A patch panel's sheet cover is held shut at its rear corners by two finger-turned pieces. Design one that serves both sides. Datum: pivot axis x = y = 0, shelf top z = 0, cover toward -y; mm.

- Pivot: a fixed post 4.2 across, top at z 6.5, with an M3 pan screw (head 5.6) tight on it. A spring washer fills z 0 to 0.4 and pushes up with 8 N.
- Cover: a foot, top at z 3.5, from y -9.3 to its rear wall, whose outer face is at y -13.5. A window 3 wide in that wall reaches up to z 7.4; the wall can spring back.
- Hold the foot down; click shut; open under 10 N by bare finger, stay shut under 3 N.
- Nearest cable passes 6.3 from the axis.
- Turns at least 90 degrees.
- Indoors, -40 to 70 °C; 60,000 a year.

It must turn smoothly, click and survive fingers, so I mould it in PA6, which is tough and slides well on steel. The shape is symmetrical and fits left and right.

The hub is 9.6 across with a 4.45 bore on the 4.2 post. A recess 7 wide takes the screw head. The head clamps on the post, not on the plastic, so the latch stays free, and the spring washer alone gives the drag.

The arm lies at z 3.5, on the foot. Its rounded nose reaches 14 from the axis, 0.5 past the wall's face: it pushes the wall back as it swings, then drops into the 3 wide window. A 0.5 chamfer underneath lets it ride up on the foot.

A fin 9 high and 2.2 thick gives the finger its grip. The arm is 3.4 thick but hollowed by 1.2 from below, which brings it to the fin's 2.2 and avoids sink. The opening force needs a test.

The part in CadQuery (millimetres):

```python
"""Latch.

z = 0 is the hub's underside, 0.4 above the shelf's top. SHELF_Z, FOOT_Z, HUB_Z and
LATCH_SCREW_Z count from the patch panel's lower edge, 13 below the shelf's top.
"""

from math import cos, radians, sin, tan
import cadquery as cq

SHEET = 1.5
SHELF_Z = 13
STANDOFF_L = 8
FOOT_Z = 16.5
WAVE_GAP = 0.4
HUB_D, HUB_H, HUB_BORE, HUB_RECESS = 9.6, 7.6, 4.45, 7
ARM_L, ARM_TIP_R, ARM_LEAN, ARM_T, ARM_LEAD = 14, 2.5, 8, 3.4, 0.5
FIN_T, FIN_L, FIN_H = 2.2, 8.7, 9
HUB_Z = SHELF_Z + WAVE_GAP
LATCH_SCREW_Z = SHELF_Z - SHEET + STANDOFF_L
ARM_Z = FOOT_Z - HUB_Z


def mirrored(half):
    """An outline from its right half."""
    return half + [(-x, *rest) for x, *rest in reversed(half)]


def arm_core():
    """The hollow under the latch's arm."""
    return (
        cq.Workplane("XY", origin=(0, -(ARM_L + HUB_BORE / 2) / 2, ARM_Z))
        .slot2D(ARM_L - HUB_RECESS - ARM_LEAD, ARM_TIP_R, 90)
        .extrude(ARM_T - FIN_T, taper=3)
    )


parting, tip = ARM_Z + ARM_LEAD, ARM_L - ARM_TIP_R
nose = (ARM_TIP_R * cos(radians(ARM_LEAN)), -tip - ARM_TIP_R * sin(radians(ARM_LEAN)))
root = (nose[0] - nose[1] * tan(radians(ARM_LEAN)), 0)
arm = (
    cq.Workplane("XY", origin=(0, 0, ARM_Z))
    .polyline(mirrored([nose, root]))
    .threePointArc((0, -ARM_L), nose)
    .close()
    .extrude(ARM_T)
    .faces("<Z")
    .edges()
    .chamfer(ARM_LEAD)  # rides up on the cover's foot
)

draft = tan(radians(1))
hub = (
    cq.Workplane("XZ")
    .polyline(
        [
            (0, 0),
            (HUB_D / 2 - parting * draft, 0),
            (HUB_D / 2, parting),
            (HUB_D / 2 - (HUB_H - parting) * draft, HUB_H),
            (0, HUB_H),
        ]
    )
    .close()
    .revolve(360, (0, 0, 0), (0, 1, 0))
)

fin = (
    cq.Workplane("XY", origin=(0, FIN_T / 4 - (HUB_D + FIN_L) / 2, ARM_Z + ARM_T))
    .placeSketch(cq.Sketch().rect(FIN_T, FIN_L).vertices().fillet(FIN_T / 4))
    .extrude(FIN_H, taper=1)
)

latch = (
    arm.union(hub)
    .union(fin)
    .copyWorkplane(cq.Workplane("XY", origin=(0, 0, HUB_H)))
    .cboreHole(HUB_BORE, HUB_RECESS, HUB_Z + HUB_H - LATCH_SCREW_Z)
    .cut(arm_core())
)

result = latch
```
